A cable bundle enters the hollow upper arm of a robot from below. It is threaded through the opening with its plugs already on. Afterwards the opening has to be closed round the bundle, and opened again on site when cables are changed. Two pieces per robot, so 3,000 a year.

Datum: middle of the opening, x forward along it, y across.

- Opening: 140 × 56 mm with round ends, in a cast pad 200 × 80, also round-ended.
- Threads in the pad: M6 at (±80, ±14).
- Split cable gland at (−40, 0): stub M36, 12 mm long, with a nut 6 mm thick.

The gland takes the tug of a swinging cable loop. Spray and dust reach it, but the arm's hollow may drain and breathe.

A one-piece cover would have to be threaded over the plugs. So the cover is split along the bundle: two equal halves, each with half of the gland's hole. The second half is the same plate turned over, which keeps the off-centre gland in line and needs only one part number.

Each half is laser-cut from 6 mm mild steel and powder-coated. Six millimetres fills what the 12 mm stub leaves beside its 6 mm nut, and is stiff enough for the cable's tug.

A half is 196 mm long and reaches 38 from the middle, so it overlaps the opening by 10 mm at the side and 28 at each end, inside the pad. Its outer corners follow the pad's round ends. The straight edge stands back 0.2 mm, so two coated halves never jam before they seat. The bight has a radius of about 18 for the M36 stub. Two 6.6 mm holes take the screws.

CAD program (build123d, mm):

```python
"""Link cable plate."""

from collections import namedtuple
from build123d import *

CLEARANCE = {3: 3.4, 4: 4.5, 5: 5.5, 6: 6.6, 8: 9, 10: 11, 12: 13.5, 16: 17.5, 20: 21, 24: 25}  # ISO 273
Half = namedtuple("Half", "reach width gland screws size")
CABLE_PLATE = Half(98, 38, -40, [(-80, 14), (80, 14)], 6)
GLAND_D = 36
SEAM = 0.2


def cornered(points):
    """The sketch inside the points; a third number rounds that corner."""
    if sum(p[0] * q[1] - q[0] * p[1] for p, q in zip(points, [*points[1:], points[0]])) < 0:
        points = points[::-1]
    with BuildSketch() as sketch:
        Polygon(*[p[:2] for p in points], align=None)
        for x, y, r in (p for p in points if len(p) > 2):
            fillet(sketch.vertices().sort_by_distance((x, y, 0))[0], r)
    return sketch.sketch


def prism(sketch, start, end, at=Plane.XY, mode=Mode.ADD, taper=0):
    """Extrudes the sketch along the plane's normal."""
    return extrude(sketch.moved(at.offset(start).location), end - start, dir=at.z_dir, taper=taper, mode=mode)


def rod(d, start, end, at=Plane.XY, mode=Mode.ADD, points=((0, 0),)):
    with Locations(*[at.location * Pos(x, y, (start + end) / 2) for x, y in points]):
        Cylinder(d / 2, abs(end - start), mode=mode)


GLAND_SHEET = 6
GLAND_R = GLAND_D / 2 + SEAM


def half_outline(half):
    corner, bight = half.width - 1, GLAND_D / 2 - 0.5
    return [(half.reach, SEAM), (half.reach, half.width, corner), (-half.reach, half.width, corner), (-half.reach, SEAM),
            (half.gland - GLAND_R, SEAM), (half.gland - GLAND_R, GLAND_R, bight), (half.gland + GLAND_R, GLAND_R, bight), (half.gland + GLAND_R, SEAM)]


half = CABLE_PLATE

with BuildPart() as cover:
    prism(cornered(half_outline(half)), 0, GLAND_SHEET)
    rod(CLEARANCE[half.size], 0, GLAND_SHEET, mode=Mode.SUBTRACT, points=half.screws)

result = cover.part
```
